At a humanoid robot's hip yaw a crossed roller bearing takes up to 205 N m of bending, while a drive below it supplies 50 N m through a floating disc; the part wanted, 800 a year, joins bearing, disc and upper leg link. With z = 0 at the joint and z up, the bearing's inner ring (bore 70, outside 74.5 mm) lies from z = -5.5 to -13.5. A spacer above presses on that ring, enters it by 1.5 mm, has a 40 mm recess 1.5 mm deep in its underside, carries the leg link on a 43 mm face, and passes six M4 screws and a 3 mm dowel on a 28 mm circle; below, the drive's 43 mm flange ends at z = -15.5 and must not be touched, nor must the fixed cup round the hub, whose well is 76 mm wide with its floor at z = -18. The disc, 35 mm across with a 14 mm bore, has a web 2 mm thick that needs 0.3 mm of end float, and an upper tongue 6.95 wide and 2.4 high; a cable passes the middle.

The hub must grip the bearing's ring and nothing else. It is a turned ring of 7075-T6 with a 70 mm seat and a 74.5 mm collar under the inner ring. Six M4 screws pull that collar up against the spacer. On a ring of full width hub and spacer stand 0.3 mm apart, so the screws grip the ring first. ISO 492 lets a ring of this bore be 0.15 mm narrower: with a gap of only 0.15 mm hub and spacer would then meet, and the ring would be left loose. So the hub's boss and the shoulder round it lie at z = -5.8 and -7.3, and the narrowest ring still keeps the two 0.15 mm apart.

A 39.6 mm boss rises into the spacer's recess and gives the threads 7.4 mm, nearly two diameters. Under 205 N m, pivoting on a 43 mm seat, the furthest screw takes about 2.2 kN.

Underneath, a 44 mm recess clears the drive's flange and leaves the disc its 0.3 mm of float. A slot 7 wide and 2.5 deep takes the tongue. It runs midway between screws, with 1.5 mm of metal to their threads. At 50 N m its flanks bear about 110 MPa with the disc at the far end of its float. A 19 mm bore passes the cable.

The model, in build123d:

```python
"""Hip turntable hub."""

import math
from collections import namedtuple
from dataclasses import dataclass
from build123d import *

GAP = 1  # between links that turn on each other
PILOT = 1.5  # depth to which an output flange enters its link
PIN_FIT = 0.02
NIP = 0.3  # by which a clamped bearing ring of full width stands out of its seat; at this bore its width may be 0 / -0.15 (ISO 492)
SEAT_STOCK = 0.5
RACE_FIT = 0.01  # play of the bearing's inner ring on its seat
LEAD = 0.4  # lead-in chamfer
CABLE_MOUTH = 19  # in the middle of each hub
PITCH = {2.5: 0.45, 3: 0.5, 4: 0.7, 5: 0.8, 6: 1, 8: 1.25, 10: 1, 16: 1}  # ISO 261
X = Vector(1, 0, 0)
Z = Vector(0, 0, 1)
RING_TO_SUN = 4  # in teeth
LIP = 1.5
WINDING_ROOM = 2.5
CARRIER_PLATE, PLANET_ROOM = 2, 1  # the room beside both stages' planets, all together
RING_FLANGE_THICK = 1.5
RING_WALL = 1
DRIVE_SLOT, DRIVE_SLOT_DEPTH, DRIVE_SLOT_TURN = (39, 7, 2), 2.5, 60  # across the small flange, for a turntable's coupling: length, width, corner
BALL_WIDTH = 5
SPRING_ROOM = 0.6
BOARD, BOARD_ROOM, LID = 1.6, 3.7, 1.2
LID_RIM = 5.5


@dataclass(frozen=True)
class Module:
    """One size of joint module. Its output face lies on z = 0 and its body below; the levels are depths under that face."""
    name: str
    dia: float
    length: float
    wall: float  # of the link that it is screwed to
    cross: tuple  # crossed roller bearing: bore, outside, width, inner ring
    cross_at: float
    flange: float
    spigot: float
    screw: float
    circle: float
    hub_screw: float
    hub_circle: float
    dowel: float
    tooth: float  # gear module
    sun: int  # teeth
    planet: int
    shift: float  # of the suns' profile
    faces: tuple  # width of the slow and of the fast stage
    peg: tuple  # of the planet carrier in the flange: diameter, length
    peg_circle: float
    ring: float
    ring_pin: tuple  # diameter, length
    pin_circle: float  # where the small module's radial pins end, which leaves its ring gear a rim of 1.2 tooth depths; in the large one, the circle on which the pins stand
    shield_wall: float
    stator: float
    stack: float
    rotor: float
    ball: tuple  # rotor bearing: bore, outside
    disc: tuple  # on the rotor shaft: its distance from the front bearing, thickness
    sleeve: tuple  # of the fast sun, in the shaft: diameter, length
    bridge: tuple  # of the transistors on the driver board: radius, width
    lead: tuple  # of a phase lead: radius of its pad, diameter
    lead_hole: float  # radius at which it passes the rear plate, behind the end winding
    amps: float  # in a phase, at the peak torque
    peak: float  # N m
    rpm: float  # of the motor

    nose = property(lambda m: PILOT + GAP + m.wall)
    cast_nose = property(lambda m: m.nose + SEAT_STOCK)
    lip_at = property(lambda m: m.nose + LIP)
    flanged = property(lambda m: m.cross_at < m.nose)  # the output bearing's own outer ring is spigot and lip
    nested = property(lambda m: m.ring < m.rotor_bore)  # the gear set lies inside the rotor
    gear_at = property(lambda m: m.cross_at + m.cross[2])
    ring_at = property(lambda m: m.gear_at + CARRIER_PLATE)
    shield_at = property(lambda m: m.ring_at + sum(m.faces) + LIP + PLANET_ROOM)
    stack_at = property(lambda m: (m.ring_at + RING_FLANGE_THICK if m.nested else m.shield_at + m.shield_wall) + WINDING_ROOM)
    plate_at = property(lambda m: m.stack_at + m.stack + WINDING_ROOM)
    board_at = property(lambda m: m.length - LID - BOARD_ROOM - BOARD)
    lid_at = property(lambda m: m.board_at + BOARD)
    front_ball_at = property(lambda m: m.shield_at + 1 + SPRING_ROOM)
    rear_ball_at = property(lambda m: m.plate_at - BALL_WIDTH)
    shoulder = property(lambda m: m.cross[1] - 4)  # the housing's bore behind the output bearing
    ledge = property(lambda m: m.stator - 1)  # and before the stator
    shield = property(lambda m: m.ring - 2 * RING_WALL if m.nested else m.ledge)
    plate = property(lambda m: m.dia - 4)
    rotor_bore = property(lambda m: m.rotor - 7)
    lid_circle = property(lambda m: m.plate - LID_RIM - 0.5)
    sun_circle = property(lambda m: m.tooth * m.sun)
    ring_circle = property(lambda m: m.sun_circle * RING_TO_SUN)
    planet_circle = property(lambda m: m.ring_circle - m.tooth * m.planet)


SMALL = Module("Small", dia=62, length=60, wall=3, cross=(35, 51, 8, 42), cross_at=4, flange=43, spigot=48, screw=3, circle=56.5, hub_screw=4, hub_circle=28, dowel=3,
               tooth=0.5, sun=24, planet=36, shift=0.5, faces=(5, 2), peg=(6, 3), peg_circle=26, ring=55, ring_pin=(4, 5), pin_circle=52, shield_wall=1,
               stator=56, stack=20, rotor=44, ball=(12, 21), disc=(1, 7), sleeve=(10, 14), bridge=(17.2, 4), lead=(20.9, 1.7), lead_hole=22.3, amps=32, peak=50, rpm=8400)
SLOT_PLAY = 0.04
Turntable = namedtuple("Turntable", "name bore outside width race well clock")  # the bearing, the well under it in its cup, and the module's turn there
HIP_TABLE = Turntable("Hip", 70, 86, 8, 74.5, 76, 0)
TABLE_SINK = 15.5
TABLE_RING = 3
TABLE_AT = PILOT + GAP + TABLE_RING
COUPLING_WEB = 2
COUPLING_FLOAT = 0.3
TABLE_BOSS = 40
Cut = namedtuple("Cut", "kind at way d depth along", defaults=(Vector(),))  # a machined round feature: its mouth, its way into the piece, and a slot's straight length


def block(x0, x1, y0, y1, z0, z1):
    return Solid.make_box(abs(x1 - x0), abs(y1 - y0), abs(z1 - z0), Plane((min(x0, x1), min(y0, y1), min(z0, z1))))


def post(d, at, way, length, draft=0):
    plane = Plane(Vector(at), z_dir=way)
    return Solid.make_cone(d / 2, d / 2 + length * math.tan(math.radians(draft)), length, plane) if draft else Solid.make_cylinder(d / 2, length, plane)


def ring_of(circle, turns):
    return [Vector(circle / 2 * math.cos(math.radians(t)), circle / 2 * math.sin(math.radians(t))) for t in turns]


def chamfered(profile):
    """Points (radius, z) of a closed profile given as (diameter, z) or (diameter, z, chamfer)."""
    corners, points = [Vector(p[0] / 2, p[1]) for p in profile], []
    for k, (given, here) in enumerate(zip(profile, corners)):
        neighbours = corners[k - 1], corners[(k + 1) % len(corners)]
        points += [here + (n - here).normalized() * given[2] for n in neighbours] if len(given) > 2 else [here]
    return [(p.X, p.Y) for p in points]


def half_section(profile):
    """The sketch that is revolved about z."""
    return Face(Wire.make_polygon([(r, 0, z) for r, z in chamfered(profile)]))


def revolved(profile):
    return Solid.revolve(half_section(profile), 360, Axis.Z)


def turned(profile, cuts=()):
    with BuildPart() as piece:
        revolve(half_section(profile), Axis.Z)
        if cuts:
            add(cutters(cuts), mode=Mode.SUBTRACT)
    return piece.part


def tap_drill_depth(cut):
    return cut.depth + 1.6 * PITCH[cut.d]


def cutters(cuts):
    """What the tools take away. drill: a through hole; flat: a counterbore; pocket: a milled round; seat: the same with a lead-in;
    floor: a faced round; back: the same behind a wall; groove: an undercut at a pocket's floor; journal: a round left standing; ream: a dowel hole; slot: an oblong one;
    tap: a blind thread; thread: a through thread; sink: a 90 degree countersink."""
    solids = []
    for cut in cuts:
        d, depth = cut.d, cut.depth
        if cut.kind == "slot":
            a, r = cut.along.length / 2, (d + SLOT_PLAY) / 2
            solids.append(frame(cut.at, cut.way, cut.along) * joined(block(-a, a, -r, r, 0, depth), *(post(2 * r, X * end, Z, depth) for end in (a, -a))))
            continue
        if cut.kind == "tap":
            core, end = d - PITCH[d], tap_drill_depth(cut)
            side = [(d, 0), (d, depth), (core, depth), (core, end), (0, end + 0.3 * core)]
        elif cut.kind == "ream":
            side = [(d, 0), (d, depth), (d - 0.2, depth), (d - 0.2, depth + 0.6), (0, depth + 0.6 + 0.3 * (d - 0.2))]
        elif cut.kind == "sink":
            side = [(d, -depth), (d, 0), (0, d / 2)]
        elif cut.kind == "seat":
            side = [(d + 2 * LEAD, 0), (d, LEAD), (d, depth), (0, depth)]
        elif cut.kind == "journal":
            side = [(d - 2 * LEAD, 0), (d, LEAD), (d, depth), (d + 6, depth), (d + 6, -1), (0, -1)]
        else:
            side = [(d, 0), (d, depth), (0, depth)]
        solids.append(Plane(Vector(cut.at), z_dir=cut.way) * revolved([(0, side[0][1]), *side]))
    return solids


def frame(at, z_dir, x_dir=None):
    return Location(Plane(origin=Vector(at), x_dir=x_dir, z_dir=z_dir))


def whole(shapes):
    """The result of a boolean as one shape."""
    solids = shapes.solids()
    return solids[0] if len(solids) == 1 else Compound(solids)


def joined(a, *others):
    return whole(a.fuse(*others))


HUB_TURNS = range(30, 360, 60)
DOWEL_TURN = 180
FLANGE_SLOT = Rot(0, 0, DRIVE_SLOT_TURN)
UNDER_TABLE = Pos(0, 0, -TABLE_SINK)
TABLE_OUTPUT = UNDER_TABLE * Rot(0, 0, -HUB_TURNS[0])  # the flange is so turned that the hub's slot too lies between screws
HUB_ROOF, HUB_TOP = TABLE_SINK - COUPLING_WEB - COUPLING_FLOAT, TABLE_AT + NIP
HUB_SLOT = Pos(0, 0, TABLE_SINK - HUB_ROOF) * TABLE_OUTPUT * FLANGE_SLOT * Rot(0, 0, 90) * Rot(180, 0, 0)


def table_hub_profile(table):
    """Carries the inner ring on its collar, and stands clear of the module's flange."""
    seat, collar, foot, step_at, boss, clear = table.bore - RACE_FIT, -TABLE_AT - table.width, -TABLE_SINK - PILOT, -HUB_TOP - PILOT, TABLE_BOSS - 0.4, SMALL.flange + 1
    return [(CABLE_MOUTH, -HUB_TOP, LEAD), (boss, -HUB_TOP, LEAD), (boss, step_at), (seat, step_at, LEAD), (seat, collar), (table.race, collar), (table.race, foot, LEAD),
            (clear, foot, LEAD), (clear, -HUB_ROOF), (CABLE_MOUTH, -HUB_ROOF, LEAD)]


TABLE_DOWEL = ring_of(SMALL.hub_circle, [DOWEL_TURN])[0]
TABLE_HUB_CUTS = [*(Cut("thread", p - Z * HUB_TOP, -Z, SMALL.hub_screw, HUB_ROOF - HUB_TOP) for p in ring_of(SMALL.hub_circle, HUB_TURNS)),
                  Cut("ream", TABLE_DOWEL - Z * HUB_TOP, -Z, SMALL.dowel - PIN_FIT, HUB_ROOF - HUB_TOP + 0.6)]
profile = table_hub_profile(HIP_TABLE)
cuts = TABLE_HUB_CUTS
slot = HUB_SLOT

with BuildPart() as piece:
    add(turned(profile, cuts))
    with BuildSketch(Plane(slot)):
        RectangleRounded(*DRIVE_SLOT)
    extrude(amount=-DRIVE_SLOT_DEPTH, mode=Mode.SUBTRACT)

result = piece.part
```
